Two of these, side by side, form the fork that anchors a robot's gas balancer, so 2,000 are needed a year. Take the middle of the foot plate's top as zero: the plate runs from −110 to +110 mm, and the balancer's 40 mm pin lies at −200 mm along and 210 mm up. The balancer pulls forward with up to 36 kN, shared by the pair, as it swings from 13° below level to 24° above at full pull. Its body is 150 mm across and begins 42 mm in front of the pin's axis. The robot works in a dusty hall.

The pin hangs well behind the foot, so the plate is a bent arm: it leans back from its welded edge, 204 mm long, and then rises to the eye.

The weakest section is where the weld ends, 102 mm behind the middle. The plate is 78 mm high there and takes about 3.5 kN m from its 18 kN share. In 25 mm plate that is 139 MPa of bending and 8 MPa of compression, against some 345 MPa yield for S355.

The balancer's body sets the front edge. The plate stays within 40 mm of the pin's axis there, so the body swings past it. At least 18 mm of steel remains round the pin.

Laser cutting gives this outline without tooling. The pin's hole is cut small and bored to 40 mm through both plates after welding, so that the two holes line up.

The model, in FreeCAD:

```python
"""Bracket cheek."""

import math

import FreeCAD as App
import Part
from FreeCAD import Vector

LEAD = 0.5
SWIVEL_MOTOR_Z = 365
BALANCER_PIVOT = (-200, 600)
PIN_D = 40
BRACKET_THICK = 25
BRACKET_HALF = 110


def outline(points):
    """A face through (x, y) or (x, y, corner radius)."""
    corners = [Vector(p[0], p[1], 0) for p in points]
    arcs, ends = [], []
    for i, p in enumerate(points):
        corner = corners[i]
        if len(p) == 2:
            arcs.append(None)
            ends.append((corner, corner))
            continue
        radius = p[2]
        back = (corners[i - 1] - corner).normalize()
        ahead = (corners[(i + 1) % len(corners)] - corner).normalize()
        inward = (back + ahead).normalize()
        angle = back.getAngle(ahead) / 2
        reach = radius / math.tan(angle)
        start, end = corner + back * reach, corner + ahead * reach
        middle = corner + inward * (radius / math.sin(angle) - radius)
        arcs.append(Part.Arc(start, middle, end).toShape())
        ends.append((start, end))

    edges = []
    for i, arc in enumerate(arcs):
        if arc:
            edges.append(arc)
        edges.append(Part.LineSegment(ends[i][1], ends[(i + 1) % len(ends)][0]).toShape())
    return Part.Face(Part.Wire(edges))


def bore(x, y, top, d, depth, lead=LEAD):
    """The cutter of a bore down from the top, with a lead-in chamfer at its mouth."""
    r = d / 2
    hole = Part.makeCylinder(r, depth - lead, Vector(x, y, top - depth))
    mouth = Part.makeCone(r, r + 2 * lead, 2 * lead, Vector(x, y, top - lead))
    return hole.fuse(mouth)


BRACKET_EYE = (BALANCER_PIVOT[0], BALANCER_PIVOT[1] - SWIVEL_MOTOR_Z - BRACKET_THICK)

(x, y), half = BRACKET_EYE, BRACKET_HALF - 8
plate = outline([
    (-half, 0),
    (half, 0),
    (half, 25, 8),
    (x + 14, 100, 20),
    (x + 48, y + 39, 37),
    (x - 39, y + 39, 37),
    (x - 76, 30, 40),
]).extrude(Vector(0, 0, BRACKET_THICK))

# pin seat
plate = plate.cut(bore(x, y, BRACKET_THICK, PIN_D, BRACKET_THICK + 1))

result = plate
Part.show(result)
```
